- A dark V-shaped panel that fills a window in a robot's light-coloured chest shell, flush with its face.
- Datum: torso's upright axis; x across, y rearward, z above the floor. All is symmetrical about x = 0.
- Window, half outline (x, z, corner radius): (68, 1420, 30), (189, 1460, 3), (189, 1442, 4), (70, 1350, 20).
- Shell wall: 3.5 mm. It is glued from behind.
- Shell's outer face, as two creases (x, y) at each height: z 1324: (64, −129), (152, −107); z 1384: (68, −138), (186, −98); z 1429: (68, −141), (201, −90); z 1470: (68, −132), (199, −86). The inner crease is rounded at 90, the outer at 14.
- No load but handling; indoors.
- 50 a year.

The panel has to follow a doubly folded face and stop flush in its window, so it takes its outer surface straight from the shell. Printing PA12 from powder gives that shape without a tool, and paint makes it dark.

The plug is 0.3 mm smaller than the window all round, which leaves an even line and room for paint. Behind the shell a flange 1.6 mm thick reaches 6 mm past the window's edge. It carries the glue and stops the panel from being pushed out through the front. A 0.2 mm gap between flange and wall is left for the glue, so the plug is 3.5 + 0.2 + 1.6 = 5.3 mm thick in all. The flange ends at x = ±189.5, so there is none beyond the two tips; the long edges hold the panel.

CAD program (build123d, mm):

```python
"""Chevron."""

import math
from functools import cache
from build123d import *

TORSO_WALL, GLUE_GAP = 3.5, 0.2
INSERT_FLANGE = 6, 1.6  # behind the shell: width past the window's edge, thickness
FLANK_DRAFT, DRAFT = 0.04, 0.02  # of the thermoformed torso front, in mm a mm
TORSO = [  # z, half width, centre facet's half width and depth, crease's half width and depth, flank's depth, back's depth
    (1200, 72, 34, 82, 56, 79, 56, 56),
    (1207, 87, 38, 90, 70, 86, 58, 60),
    (1220, 101, 44, 99, 84, 93, 58, 66),
    (1267, 138, 55, 117, 115, 104, 56, 78),
    (1324, 175, 64, 129, 152, 107, 54, 86),
    (1384, 206, 68, 138, 186, 98, 52, 88),
    (1429, 221, 68, 141, 201, 90, 50, 88),
    (1470, 222, 68, 132, 199, 86, 50, 88),
    (1512, 221, 68, 117, 192, 77, 44, 84),
    (1531, 215, 67, 108, 182, 71, 38, 80),
    (1553, 191, 65, 95, 160, 65, 34, 74),
    (1581, 152, 60, 72, 124, 54, 30, 62),
    (1593, 118, 50, 58, 94, 47, 28, 54)]
CHEVRON = [(68, 1420, 30), (189, 1460, 3), (189, 1442, 4), (70, 1350, 20)]  # half outline: x, z, corner radius
ADD, CUT, KEEP = Mode.ADD, Mode.SUBTRACT, Mode.INTERSECT
FAR = 2000
ALONG_X = Plane.YZ  # sketch in y, z; depth in x


def both(v):
    return -v, v


def whole(half):
    """A closed outline from its half at +u."""
    return [*half, *((-p[0], *p[1:]) for p in reversed(half))]


def outline(corners):
    """A closed wire through corners (u, v), (u, v, radius) or (u, v, -chamfer)."""
    points, ends = [Vector(c[0], c[1]) for c in corners], []
    for k, (c, p) in enumerate(zip(corners, points)):
        a, b = (points[k - 1] - p).normalized(), (points[(k + 1) % len(points)] - p).normalized()
        r, half = c[2] if len(c) > 2 else 0, math.radians(a.get_angle(b)) / 2
        back = r / math.tan(half) if r > 0 else -r
        ends.append((p + a * back, p + (a + b).normalized() * (r / math.sin(half) - r) if r > 0 else None, p + b * back))
    edges = []
    for (start, middle, end), following in zip(ends, ends[1:] + ends[:1]):
        if middle is not None:
            edges.append(Edge.make_three_point_arc(start, middle, end))
        elif (end - start).length > 1e-6:
            edges.append(Edge.make_line(start, end))
        if (following[0] - end).length > 1e-6:
            edges.append(Edge.make_line(end, following[0]))
    return Wire(edges)


def inset(corners, by):
    """The outline moved inward by one distance, or by one for each side."""
    points = [Vector(c[0], c[1]) for c in corners]
    sides = [(q - p).normalized() for p, q in zip(points, points[1:] + points[:1])]
    turn = math.copysign(1, sum(p.cross(q).Z for p, q in zip(points, points[1:] + points[:1])))
    by, out = by if isinstance(by, list) else [by] * len(points), []
    for k, (c, p) in enumerate(zip(corners, points)):
        a, b = sides[k - 1], sides[k]
        q = p + (b * by[k - 1] - a * by[k]) * (turn / a.cross(b).Z)
        r = c[2] if len(c) > 2 else 0
        out.append((q.X, q.Y, r and max(r - math.copysign(max(by[k - 1], by[k], key=abs), by[k] * turn * a.cross(b).Z), 0.6)))
    return out


def prism(corners, a, b, plane=Plane.XY):
    return Solid.extrude(plane.offset(a) * Face(outline(corners)), plane.z_dir * (b - a))


def front_prism(corners, y0, y1):
    """Corners (x, z), drawn out along y."""
    return prism(corners, -y1, -y0, Plane.XZ)


def pad(corners, a, b, plane=Plane.XY, mode=ADD):
    """Feature: an outline extruded from a to b."""
    with BuildSketch(plane.offset(a)) as sketch:
        add(Face(outline(corners)))
    extrude(sketch.sketch, b - a, dir=plane.z_dir, mode=mode)


def block(xs, ys, zs, mode=ADD, r=0):
    """Feature: a block, its upright edges rounded."""
    pad([(xs[0], ys[0], r), (xs[1], ys[0], r), (xs[1], ys[1], r), (xs[0], ys[1], r)], *zs, mode=mode)


def eased(rows, count):
    """Rows at even steps, on curves that pass through the given ones and never overshoot them."""
    steps = [math.hypot(b[0] - a[0], max(abs(v - u) for u, v in zip(a[1:], b[1:]))) for a, b in zip(rows, rows[1:])]
    rates = [[(v - u) / h for u, v in zip(a, b)] for a, b, h in zip(rows, rows[1:], steps)]
    slopes = [rates[0], *([2 * p * q / (p + q) if p * q > 0 else 0 for p, q in zip(a, b)] for a, b in zip(rates, rates[1:])), rates[-1]]
    out = []
    for i in range(count):
        s, k = i * sum(steps) / (count - 1), 0
        while k < len(steps) - 1 and s > steps[k]:
            s, k = s - steps[k], k + 1
        t, h = s / steps[k], steps[k]
        out.append([(1 + 2 * t) * (1 - t) ** 2 * a + t * (1 - t) ** 2 * h * p + t * t * (3 - 2 * t) * b + t * t * (t - 1) * h * q for a, b, p, q in zip(rows[k], rows[k + 1], slopes[k], slopes[k + 1])])
    return out


def facet_skin(rows, section, plane, wall=0.0, closed=(False, False), count=14, even=False):
    """A loft along the plane's normal through outlines with rounded corners; with wall, the room inside it. With even, the wall keeps its thickness round sloping corners too."""
    rows = [list(row) for row in rows]
    for k, way in ((0, 1), (-1, -1)):
        if wall and closed[k]:
            near = rows[k + way]
            rows[k] = [a + (b - a) * wall / abs(near[0] - rows[k][0]) for a, b in zip(rows[k], near)]
        elif wall:
            rows[k][0] -= way * 0.5
    rows = eased(rows, count)
    shapes, wires = [section(*row[1:]) for row in rows], []
    for k, (row, corners) in enumerate(zip(rows, shapes)):
        a, b, depths = max(k - 1, 0), min(k + 1, count - 1), []
        for i, p in enumerate(corners):
            j = (i + 1) % len(corners)
            side = Vector(corners[j][0] - p[0], corners[j][1] - p[1]).normalized()
            drift = sum(side.cross(Vector(shapes[b][n][0] - shapes[a][n][0], shapes[b][n][1] - shapes[a][n][1])).Z for n in (i, j)) / 2
            depths.append(wall * math.hypot(1, drift / (rows[b][0] - rows[a][0])))
        moved = inset(corners, depths) if wall else corners
        if wall and even:
            moved = [(u, v, corners[i][2] - wall * wall / max(depths[i - 1], depths[i])) for i, (u, v, _) in enumerate(moved)]
        wires.append(plane.offset(row[0]) * outline(moved))
    return Solid.make_loft(wires)


@cache
def torso_skin(wall=0.0):
    def section(w, c, f, e, g, s, b):
        return whole([(c, -f, 90), (e, -g, 14), (w - FLANK_DRAFT * (s + b / 2), -s, 22), (w, b / 2, 26), (w - 0.42 * b, b, 26)])
    ends = [(y, z + inward * (wall + DRAFT * (62 - y))) for z, inward, ys in ((TORSO[0][0], 1, (-200, 100)), (TORSO[-1][0], -1, (100, -200))) for y in ys]
    return facet_skin(TORSO, section, Plane.XY, wall, (True, True), 32, True) & prism(ends, *both(FAR), ALONG_X)


def chevron_prism(by=0.0):
    return front_prism(inset(whole(CHEVRON), by), -200, -30)


def torso_insert(window):
    """Feature: a plug that fills its window flush with the front, and a flange that is glued behind it."""
    width, thick = INSERT_FLANGE
    add(window(0.3) & torso_skin())
    add(window(-width) & torso_skin(TORSO_WALL + GLUE_GAP))
    add(torso_skin(TORSO_WALL + GLUE_GAP + thick), mode=CUT)


@cache
def make_chevron():
    with BuildPart() as insert:
        torso_insert(chevron_prism)
        block(both(CHEVRON[1][0] + 0.5), both(FAR), both(FAR), KEEP)  # no flange at its tips
    return insert.part


result = make_chevron()
```
